A washing robot trails its water hose from an outrigger, so that the hose stays clear of the brushes. The outrigger also brings the water in, at 3 bar.

Measured from the bottom of its seat:
- Seat: a reamed 20 mm bore, 38 mm deep, in a swivelling aluminium block. The water goes on through its bottom. An M4 set screw enters from the side at 11.5 mm.
- Far end: a breakaway hose coupling with a female M20 x 1.5 thread, 18 mm deep. It adds 92 mm of length.
- The hose must leave at least 640 mm out.
- Pull on the coupling: up to 70 N from any side; then it parts.
- It must come off for carrying.
- It flies, so it must be light. 40 a year.

One tube can be both arm and pipe. 6061-T6, 20 mm outside with a 2.5 mm wall, fits the seat and leaves a 15 mm waterway. At 580 mm, plus 92 for the coupling, the hose leaves at 672 mm.

The worst bending is at the mouth of the seat: 70 N x 634 mm = 44 N m on 537 mm³, so 83 MPa.

No thread belongs at that end, because it would cut into the wall where the load is highest. The root is turned to 19.95 mm and slides in. A groove 17.6 mm across, near the end, takes a 1.5 mm O-ring and squeezes it by a fifth. A second groove, from 9 to 14 mm, receives the set screw, which holds pull and water pressure. Both lie deep in the seat.

Only the tip is threaded, M20 x 1.5 over 18 mm. One loosened screw frees the boom.

CAD program (FreeCAD, mm):

```python
"""Boom."""

import FreeCAD as App
import Part
from FreeCAD import Vector

LEAD = 0.3
BOOM_D = 20
BOOM_WALL = 2.5
BOOM_L = 580
BOOM_SOCKET = 38
BOOM_FIT = 0.05
SEAL_GROOVE, LOCK_GROOVE = (17.6, 3, 5), (19, 9, 14)  # for O-ring and set screw: diameter, from, to


def half_section(outside, bore):
    points = [Vector(x, 0, z) for x, z in [*outside, *reversed(bore)]]
    return Part.Face(Part.makePolygon(points + points[:1]))


def revolved(section):
    return section.revolve(Vector(0, 0, 0), Vector(0, 0, 1), 360)


def groove(diameter, start, end):
    return revolved(half_section([(diameter, start), (diameter, end)], [(diameter / 2, start), (diameter / 2, end)]))


ROOT_R = (BOOM_D - BOOM_FIT) / 2
BOOM_OUTSIDE = [(ROOT_R - 0.6, 0), (ROOT_R, 0.6), (ROOT_R, BOOM_SOCKET + 2), (BOOM_D / 2, BOOM_SOCKET + 3), (BOOM_D / 2, BOOM_L - LEAD), (BOOM_D / 2 - LEAD, BOOM_L)]


def make_boom():
    part = revolved(half_section(BOOM_OUTSIDE, [(BOOM_D / 2 - BOOM_WALL, 0), (BOOM_D / 2 - BOOM_WALL, BOOM_L)]))
    part = part.cut(groove(*SEAL_GROOVE))
    part = part.cut(groove(*LOCK_GROOVE))
    return part


result = make_boom()
Part.show(result)
```
